Analysts connect a flow cell with ordinary chromatography fittings. Each cell needs two sockets for them, inlet and outlet: 3,000 a year. Depths are from the front of the plate that carries them.

- Fitting: 10-32 thread (4.83 x 0.794 mm), entering 4 mm; 40° ferrule; 1/16 inch tube that runs on past the ferrule. The ferrule must seal before the nut bottoms.
- Plate: aluminium, 10 mm thick, with an 8 mm hole. The port may not stand out in front.
- An M4 screw in the plate points at the hole's axis at 6.5 mm depth. Its dog is 2.5 mm across and 1 mm long.
- Behind, a steel capillary, 1.6 mm outside and 0.2 mm bore, ends at 13 mm depth. This joint is permanent.
- Tightening torque 300 N mm; tubes get pulled. None of this may reach the capillary.
- 20 bar; water, methanol, ethanol, acetonitrile.
- As little dead volume as possible.

Steel threads last through many reconnections, so the port is a separate part, turned from 316, in the aluminium plate. A form reamer cuts the 40° cone and the pilot on the lathe, in the same chucking as the thread, so that all three share one axis.

From the mouth come 5 mm of thread, 1 mm more than the nut uses, then the cone and a 1.65 mm pilot in which the tube bottoms at 11.8 mm. A 0.4 mm hole, 1.2 mm long, leads on to the capillary. It holds only 0.15 µL, yet stays open to the 0.2 mm bore if the two lie slightly off centre.

The body is 7.95 mm across. Behind the plate a 10 mm collar takes any pull on the tube. The dog enters a blind hole 1.2 mm deep and takes the torque: 300 N mm / 3.5 mm = 86 N, or 34 MPa on its side. That hole lies just beyond the thread, where 0.75 mm of wall remains.

At the back a socket 1 mm deep receives the capillary, which is laser-welded without filler.

The model, in build123d:

```python
"""Port. 10-32 coned port for 1/16 inch tube, its mouth at z = 0."""

from math import radians, tan
from build123d import *

DOG_D = 2.5
DOG_L = 1
PLATE_T = 10
PORT_LOCK = 6.5
BUSH_D, BUSH_COLLAR, BUSH_L, BUSH_SOCKET, ORIFICE = 8, 10, 14, 1, 0.4
UNF_D = 4.83
UNF_CORE = 4.05
PILOT = 1.65
CONE = 40
THREAD_L, CORE_L, PORT_L = 5, 6.3, 11.8
CUT = Mode.SUBTRACT


def front(y):
    """Sketch plane in x and z; depths count toward the viewer."""
    return Plane.XZ.offset(-y)


def discs(d, *points):
    with BuildSketch() as sketch:
        with Locations(*(points or [(0, 0)])):
            Circle(d / 2)
    return sketch.sketch


def prism(sketch, plane, depth, draft=0):
    """A sketch extruded from a plane, narrowing by the draft."""
    with BuildPart() as solid:
        extrude(sketch, abs(depth), dir=(0, 0, 1), taper=draft)
        if depth < 0:
            mirror(about=Plane.XY, mode=Mode.REPLACE)
    return plane.location * solid.part


def turned(*profile):
    """A profile of (diameter, z) revolved about z."""
    with BuildPart() as solid:
        with BuildSketch(Plane.XZ):
            Polygon(*[(d / 2, z) for d, z in profile], align=None)
        revolve()
    return solid.part


def cone_depth(d):
    """How far below a port's mouth its cone has this diameter."""
    return CORE_L + (UNF_CORE - d) / 2 / tan(radians(CONE / 2))


d, socket = BUSH_D - 0.05, BUSH_SOCKET - BUSH_L
with BuildPart() as port:
    add(turned((UNF_D, 0), (d - 0.6, 0), (d, -0.6), (d, -PLATE_T), (BUSH_COLLAR, -PLATE_T), (BUSH_COLLAR, -BUSH_L), (PILOT, -BUSH_L),
               (PILOT, socket), (ORIFICE, socket), (ORIFICE, -PORT_L), (PILOT, -PORT_L), (PILOT, -cone_depth(PILOT)),
               (UNF_CORE, -CORE_L), (UNF_CORE, -THREAD_L), (UNF_D, -THREAD_L)))
    add(prism(discs(DOG_D + 0.05, (0, -PORT_LOCK)), front(d / 2), DOG_L + 0.2), mode=CUT)  # the lock screw's dog takes the fitting's torque

result = port.part
```
